This member closes one end of a rail trolley's welded aluminium frame and works outdoors; 60 are needed a year. Measured from its middle, 40 mm wide lengthwise tubes meet its inner face at ±630 mm and a 25 mm one at 0, all 40 mm deep, while a 3 mm deck 1,300 mm wide lies on top, with 4.8 mm blind rivets on the centre line at −630, −315, 0 and 630 mm. Two carrying handles are welded on at ±443 mm, and each lifts 300 N at a grip 74.5 mm out from the member's centre line.

Lifting both bends and twists this member, so I choose a closed box section: 6061-T6, 25 wide, 40 deep, 2 mm wall. The depth matches the tubes that meet it, so deck and frame lie flush.

If the frame hangs from the outer tubes, bending is 300 × (630 − 443) mm = 56 N m. Over 2,580 mm³ that is 22 MPa. The handle's twist is 300 × 74.5 mm = 22 N m, or about 6 MPa of shear in the closed wall. Both are low even beside a weld.

The tube is sawn square at 1,300 mm, the deck's width, and its ends stay open. Four 4.9 mm holes pass through the top wall only, which is all that a blind rivet needs. They are drilled together with the deck after welding, so weld shrinkage cannot shift one hole from the other.

CAD program (CadQuery, mm):

```python
"""End tube."""

import cadquery as cq

DECK_W = 1300
TUBE_H = 40
LIGHT_W, LIGHT_WALL = 25, 2  # this tube's width and wall
TUBE_R = 1
RIVET_Y = (-630, -315, 0, 630)
RIVET_HOLE = 4.9  # drilled through deck and tube in one, once they are welded


def box_tube(length, width, wall):
    bore = cq.Workplane("XY").box(length, width - 2 * wall, TUBE_H - 2 * wall)
    return cq.Workplane("XY").box(length, width, TUBE_H).edges("|X").fillet(TUBE_R).cut(bore)


RIVET_HOLES = [(y, 0) for y in RIVET_Y]

tube = (
    box_tube(DECK_W, LIGHT_W, LIGHT_WALL)
    .faces(">Z")
    .workplane(origin=(0, 0, 0))
    .pushPoints(RIVET_HOLES)
    .hole(RIVET_HOLE, 2 * LIGHT_WALL)
)

result = tube
```
